On the back of a robot's tilting head the pivot hardware needs hiding from view and fingers. Your cover fixes to the head and tilts with it.

Datum is the head's flat back, at the middle of the pivot; up is toward the head's top. The pivot axis lies 2 mm off that surface. The neck, cast in aluminium and painted, ends there in a boss 28 in diameter and 50.4 wide, and leaves it backward, away from the head, as an oval 50 wide and 22 thick, then bends downward. With the head tilted fully back, the bend's outer side has a radius of 35 about a point 21.5 mm off the surface and 15.9 below the pivot. Outside the boss, on both sides, bracket ears stand up to 12.5 mm off the surface, and 13 mm screw heads reach 36.3 mm from the middle.

Two 2.2 mm tapping screws come from inside the head at 35 mm left and right, 13.5 up, and protrude 7 mm.

The head tilts 18 degrees in all, and the cover must not touch the neck. It sees only hands and cleaning cloths. Quantity: 1,000 a year.

The neck's boss reaches 16 mm off the head, as far as I want the cover to stand out. So the cover doesn't pass over it: a notch 51.4 mm wide lets the boss through with 0.5 mm each side, and the two ends hide the ears and screws. The notch stops 18.5 mm above the pivot, 4.5 mm clear of the boss, and is open downward for the neck. The neck's bend comes closer than the boss: with the head tilted fully back, the notch's top edge lies 35.6 mm from the bend's centre, against its radius of 35. So the cover as drawn clears the neck by only 0.6 mm there. A casting of this size can be 0.5 mm out and its paint adds 0.1, which leaves nothing for play in the tilt and in the cover's screws: some covers would touch the neck. The notch must therefore stop 19.5 mm above the pivot instead of 18.5, which makes the gap 1.8 mm.

I mould it in PC-ABS with a 2 mm wall. It is an oval of 95 x 48 mm, 16 high. The 14 mm inside clears the 12.5 mm ears, and the length covers the screw heads at 36.3 mm. Sides drafted by 3 degrees release from the mould, and a 13 mm radius rounds the outer edge for hands.

Two bosses with 1.8 mm holes, 8.5 deep, take the screws from inside the head, so none shows. Paint gives it a satin metal look.

The model, in OpenSCAD:

```openscad
// Mount cover. Dome over the tilt pivot; it stands on z = 0, and its notch opens toward +y.

$fn = 96;
eps = 0.01;

SIDES = [1, -1];  // left, right; -y points up the head
DRAFT = 1;

NECK_W = 50;
MOUNT = [95, 48];
MOUNT_H = 16;
MOUNT_R = 13;
MOUNT_WALL = 2;
MOUNT_NOTCH_R = 9;  // the notch follows the neck's oval
MOUNT_NOTCH = 18.5;  // from the pivot
MOUNT_SCREWS = [for (side = SIDES) [side * 35, 13.5]];  // from the pivot

// A boss or core pin that stands on z = 0 and narrows toward its tip.
module post(d, height, draft = DRAFT, below = 0) {
    translate([0, 0, -below])
        cylinder(
            h = height + below,
            r1 = d / 2 + below * tan(draft),
            r2 = d / 2 - height * tan(draft)
        );
}

// The drafted dome, with its top edge rounded; below extends it under z = 0.
module mount_form(inset = 0, below = 0) {
    taper = 3 * DRAFT;
    base_r = MOUNT[1] / 2 - inset;
    h = MOUNT_H - inset;
    r = MOUNT_R - inset;
    arc_z = h - r;
    arc_x = base_r - arc_z * tan(taper) - r / cos(taper);
    steps = 32;

    hull()
        for (side = SIDES)
            translate([side * (MOUNT[0] - MOUNT[1]) / 2, 0, 0])
                rotate_extrude($fn = 192)
                    polygon(concat(
                        [[0, -below], [base_r + below * tan(taper), -below]],
                        [for (i = [0:steps])
                            let (a = taper + (90 - taper) * i / steps)
                            [arc_x + r * cos(a), arc_z + r * sin(a)]],
                        [[0, h]]
                    ));
}

// The neck's opening, which widens toward the top.
module notch() {
    x = (NECK_W + 1.4) / 2 - MOUNT_NOTCH_R;
    y_min = -MOUNT_NOTCH + MOUNT_NOTCH_R;
    y_max = -MOUNT_NOTCH + MOUNT[1] * 2 - MOUNT_NOTCH_R;

    hull()
        for (side = SIDES, y = [y_min, y_max])
            translate([side * x, y, -eps])
                cylinder(
                    h = MOUNT_H + 2 * eps,
                    r1 = MOUNT_NOTCH_R - eps * tan(DRAFT),
                    r2 = MOUNT_NOTCH_R + (MOUNT_H + eps) * tan(DRAFT)
                );
}

module cover() {
    difference() {
        union() {
            difference() {
                mount_form();
                mount_form(MOUNT_WALL, below = eps);
            }
            intersection() {
                for (p = MOUNT_SCREWS)
                    translate([p[0], -p[1], MOUNT_H])
                        rotate([180, 0, 0])
                            post(5, MOUNT_H);
                mount_form(MOUNT_WALL / 2, below = eps);
            }
        }
        for (p = MOUNT_SCREWS)
            translate([p[0], -p[1], 0])
                post(1.8, MOUNT_H / 2 + 0.5, DRAFT / 4, below = eps);
        notch();
    }
}

cover();
```
